This case encloses the hot-water bath of a benchtop rotary evaporator; 1,500 a year. Coordinates in mm from left face, front edge, bench.

Floor plate below, top at z 12: 3.5 mm screws, x 20/248, y 13/367. Left, sealed by foam, the control case sets the profile: 380 deep, top z 166, front leaning back 15° above z 26, under a 248 × 131 label. Its 3.5 mm screws: y 130/230, z 151. Cable grommets, 12 mm: y 320, z 60/100.

The pan, 204 × 174 with 40 mm corners, hangs at x 134, y 165 by a 15 mm flange with 4 mm root radius; full, 60 N. Rim screws, 2.9 mm: ±60, ±108.5 from there.

Back (x, z): M4 earth stud 40, 45; 10 mm cut-out bush 150, 70; 12 mm spindle grommet 245, 49.5. Right wall, within x 270, passes the drain's 17 mm hexagon: y 118, z 49.5.

The case has to hang 60 N of pan and water from its top and keep splashes off the wiring. I use 1.5 mm steel DC01, laser-cut and folded to one 2 mm inside radius. The seams are welded shut, then everything is powder coated except the earth stud's hole and a 12 mm circle round it on the inside. These are masked, because the earth connection must sit on bare metal.

Front, top and back are one strip, and a side folds down at each end. Both sides reach the floor plate, so the left one is a full wall between the bath and the electrics. At front and back the sheet turns in 20 mm at the bottom, which gives the floor screws metal to bite. Their pilots, and those for the control case's screws, are 2.7 mm.

The pan's opening is 212 × 182 mm, 4 mm larger all round than the pan. That clears the flange's root radius and leaves 15 − 4 = 11 mm of flange resting on the sheet. The drain hole is 22 mm, because a 17 mm hexagon measures 19.6 mm across its corners.

The part in CadQuery (millimetres):

```python
"""Bath case."""

from math import radians, tan
import cadquery as cq


def tand(a): return tan(radians(a))


SHEET, BEND_R, SEAM, RELIEF = 1.5, 2, 0.2, 1.5
OUT_R = BEND_R + SHEET
FOOT_H = 10
FLOOR_T = 2
CONTROL_W, BATH_W, DEPTH, TOP, LIP, SLOPE = 128, 268, 380, 166, 26, 15
BOTTOM, SETBACK = FOOT_H + FLOOR_T, (TOP - LIP) * tand(SLOPE)
RETURN = 20
ST_PILOT = 2.7
FLOOR_SCREWS = [(x, y) for x in (20 - CONTROL_W, -20, 20, BATH_W - 20) for y in (13, DEPTH - 13)]
TIE_SCREWS = [(y, TOP - 15) for y in (130, 230)]
CASE_EARTHS = [(60, 45), (-40, 45)]
BACK = cq.Workplane(cq.Plane((0, DEPTH, 0), (-1, 0, 0), (0, 1, 0)))
PASSES, GROMMET_D = [(320, 60), (320, 100)], 12  # mains and probe pass to the bath apart
AXIS_Y = 165
BATH_AT = (BATH_W / 2, AXIS_Y)
RIM = (256, 226, 58)
BEAD_W = 9
RIM_SCREWS = [(x, side * (RIM[1] - BEAD_W) / 2) for x in (-60, 60) for side in (-1, 1)]
PAN = (204, 174, 40)
PAN_DEPTH = 104
PAN_LIP_R = 4
CUTOUT_AT = (-150, 70)
CUTOUT_BUSH = 10
DRAIN_AT = (68, -47)
DRAIN_DROP = 12.5
DRAIN_END = 31
PIPE_L = 9
VALVE_L = 42


def beside(at, spots):
    return [(at[0] + x, at[1] + y) for x, y in spots]


WRAP = [(0, BOTTOM), (DEPTH, BOTTOM), (DEPTH, TOP), (SETBACK, TOP), (0, LIP)]


def block(length, inset=0):
    """The filled side profile, drawn in by inset."""
    profile = cq.Workplane("YZ").polyline(WRAP).close()
    if inset:
        profile = profile.offset2D(-inset)
    return profile.extrude(length).edges("|X").fillet(OUT_R - inset)


def case(width):
    """Top, slope and back in one strip, with a side folded down at each end."""
    # seams and corner reliefs are welded shut and dressed; drawn as folded
    y0, y1, z1 = SETBACK + OUT_R + 1, DEPTH - OUT_R - 1, TOP - OUT_R - RELIEF
    relief = cq.Workplane(origin=(0, DEPTH / 2, z1)).box(2 * OUT_R, DEPTH, 10, centered=(True, True, False))
    opening = cq.Workplane(origin=(0, RETURN, BOTTOM)).box(width, DEPTH - 2 * RETURN, SHEET, centered=False)
    strip = (
        block(width)
        .cut(block(width, SHEET))
        .cut(opening)
        .cut(relief)
        .cut(relief.translate((width, 0, 0)))
    )

    fold = (
        cq.Workplane("XZ", origin=(0, y1, 0))
        .moveTo(0, z1)
        .lineTo(0, TOP - OUT_R)
        .tangentArcPoint((OUT_R, TOP), relative=False)
        .lineTo(OUT_R + 1, TOP)
        .lineTo(OUT_R + 1, TOP - SHEET)
        .lineTo(OUT_R, TOP - SHEET)
        .tangentArcPoint((SHEET, TOP - OUT_R), relative=False)
        .lineTo(SHEET, z1)
        .close()
        .extrude(y1 - y0)
    )
    tab = (
        cq.Workplane(origin=(0, RETURN + 1, BOTTOM))
        .box(SHEET, DEPTH - 2 * (RETURN + 1), SHEET + SEAM, centered=False)
    )
    side = block(SHEET, SHEET + SEAM).union(tab).cut(relief).union(fold)
    return strip.union(side).union(side.mirror("YZ", (width / 2, 0, 0)))


DRAIN = (BATH_AT[0] + DRAIN_AT[0], BATH_AT[1] + DRAIN_AT[1], TOP - PAN_DEPTH - DRAIN_DROP)
SPINDLE_AT = (-(DRAIN[0] + DRAIN_END - PIPE_L + VALVE_L / 2), DRAIN[2])

top = cq.Workplane("XY", origin=(0, 0, TOP))
left = cq.Workplane("YZ", origin=(SHEET, 0, 0))
right = cq.Workplane("YZ", origin=(BATH_W, 0, 0))
floor = cq.Workplane("XY", origin=(0, 0, BOTTOM + SHEET))

pan_opening = (
    cq.Workplane(origin=(*BATH_AT, TOP - SHEET))
    .rect(PAN[0] + 2 * PAN_LIP_R, PAN[1] + 2 * PAN_LIP_R)
    .extrude(SHEET)
    .edges("|Z")
    .fillet(PAN[2] + PAN_LIP_R)
)

body = (
    case(BATH_W)
    .cut(pan_opening)
    .copyWorkplane(top).pushPoints(beside(BATH_AT, RIM_SCREWS)).hole(3.2, SHEET)
    .copyWorkplane(left).pushPoints(TIE_SCREWS).hole(ST_PILOT, SHEET)
    .copyWorkplane(left).pushPoints(PASSES).hole(GROMMET_D, SHEET)
    .copyWorkplane(BACK).pushPoints(CASE_EARTHS[1:]).hole(4, SHEET)
    .copyWorkplane(BACK).pushPoints([CUTOUT_AT]).hole(CUTOUT_BUSH + 0.5, SHEET)
    .copyWorkplane(BACK).pushPoints([SPINDLE_AT]).hole(GROMMET_D, SHEET)
    .copyWorkplane(right).pushPoints([DRAIN[1:]]).hole(22, SHEET)
    .copyWorkplane(floor).pushPoints([p for p in FLOOR_SCREWS if p[0] > 0]).hole(ST_PILOT, SHEET)
)

result = body
```
